The pull cord of a reacher runs along an open channel shaft, and this part closes the channel so that fingers and fluff stay out.

- The channel is 9.6 mm wide inside and 14 mm high, with a 1.2 mm web. Heights count from the web's outer face.
- Each side wall has a groove of 0.7 mm radius, 0.3 mm deep, centred at a height of 8.5 mm.
- The 1.8 mm cord slides along the web and must run free.
- Lengthwise, from the shaft's rear end: a cord roller reaches to 107 mm, and a sleeve's face stands at 249 mm.
- Between 130 and 145 mm, the barbs of a clip hook under the channel's edges and leave 10 mm between them.
- It goes in by hand, without tools or glue, and stays in when the tool is knocked.
- 50,000 a year.

One constant section does the whole job, so this is an extruded PVC profile cut to 134.5 mm. It starts 7 mm beyond the roller and ends 0.5 mm short of the sleeve.

The section is a U with 1 mm walls, its back outward. It is 9.2 mm wide, which leaves 0.2 mm a side in the channel and 0.4 mm a side at the clip's barbs. The back stands 0.5 mm proud of the channel's edges.

Each leg carries a round bead that matches the groove. The beads measure 10.6 mm across and the grooves 10.2 mm, so they stay pressed in by 0.2 mm a side. To enter the 9.6 mm channel each leg bends inward by 0.5 mm, which thin PVC legs allow.

The legs end 7.5 mm above the web's outer face, well clear of the cord.

CAD program (CadQuery, mm):

```python
"""Rear strip. X runs from its own rear end, 114 mm from the shaft's; Y is the height above the web's outer face."""

import cadquery as cq

PLAY = 0.2  # each side of the strip in the channel
PRESS = 0.2  # by which each bead presses into its groove
CHANNEL_H = 14
TIP_R = 0.4
CHANNEL_W, CHANNEL_WALL = 12, 1.2
INSIDE = CHANNEL_W / 2 - CHANNEL_WALL
BEAD_Y, BEAD_R, BEAD_H = 8.5, 0.7, 0.3  # grooves for the cover strips
SLEEVE_X = 249
STRIP_PROUD = 0.5
REAR_STRIP_X = 114
STRIP_T, STRIP_END_GAP = 1, 0.5
REAR_STRIP_L = SLEEVE_X - REAR_STRIP_X - STRIP_END_GAP
SECTION = cq.Plane(origin=(0, 0, 0), xDir=(0, 0, -1), normal=(1, 0, 0))  # across the shaft


def mirrored(half):
    return half + [(-x, y) for x, y in reversed(half)]


side, top, foot = INSIDE - PLAY, CHANNEL_H + STRIP_PROUD, BEAD_Y - STRIP_T
length = REAR_STRIP_L

profile = (
    cq.Workplane(SECTION)
    .polyline(mirrored([(side, top), (side, foot), (side - STRIP_T, foot), (side - STRIP_T, top - STRIP_T)]))
    .close()
    .extrude(length)
    .edges("|X")
    .fillet(TIP_R)
)

bead_x = INSIDE + BEAD_H - BEAD_R + PRESS
beads = (
    cq.Workplane(SECTION)
    .pushPoints([(-bead_x, BEAD_Y), (bead_x, BEAD_Y)])
    .circle(BEAD_R)
    .extrude(length)
)

result = profile.union(beads)
```
